A bent steel angle holds a wire feeder on a moving robot elbow. It is fixed at one side only, so the other side of its shelf can nod. Design the stiffener that is welded in there.

Take the inside corner of the angle as datum, where the two inner faces would meet. The upright leg runs 115 mm down and the shelf 175 mm out, both 6.35 thick, with an inside bend radius of 9.

The load is 230 N down when the arm brakes, about 80 mm out from the upright. Feeder screws with 10 mm heads sit under the shelf, 27 mm away from the stiffener's place.

It will be MAG welded and coated with the angle. One per robot, 400 robots a year.

A flat triangle in the corner turns bending of the shelf into push and pull along its own edge. The load is small: 230 N × 80 mm = 18 N m, or about 180 N over a depth of 100 mm. So 4.76 mm plate is ample, and it is thick enough to weld to 6.35 without burning through.

It touches the upright for nearly 100 mm and the shelf for 134, and ends short of both free edges, so the welds don't run off the plates.

The inner corner is cut off at 10 x 10. That clears the 9 mm bend by about 3 mm; with a full corner the gusset would ride on the radius and stand off both faces.

The two tips are left 6 mm blunt. A sharp point would melt away under the torch. It is laser cut from S235, the same steel as the angle.

The model, in CadQuery:

```python
"""Feeder gusset, lying flat on z = 0.

The angle's inside corner is at x = 86.35, y = 103.65; x runs out along the shelf and y up along the upright.
"""

import cadquery as cq

PLATE = 4.76
FEEDER_PAD_X = 80
THICK = 6.35
SHELF_Z = 110
GUSSET_X, GUSSET_Z = FEEDER_PAD_X + THICK, SHELF_Z - THICK
FEEDER_GUSSET = [
    (GUSSET_X, -6),
    (GUSSET_X + 6, -6),
    (230, GUSSET_Z - 6),
    (230, GUSSET_Z),
    (GUSSET_X + 10, GUSSET_Z),
    (GUSSET_X, GUSSET_Z - 10),
]

result = cq.Workplane("XY").polyline(FEEDER_GUSSET).close().extrude(PLATE)
```
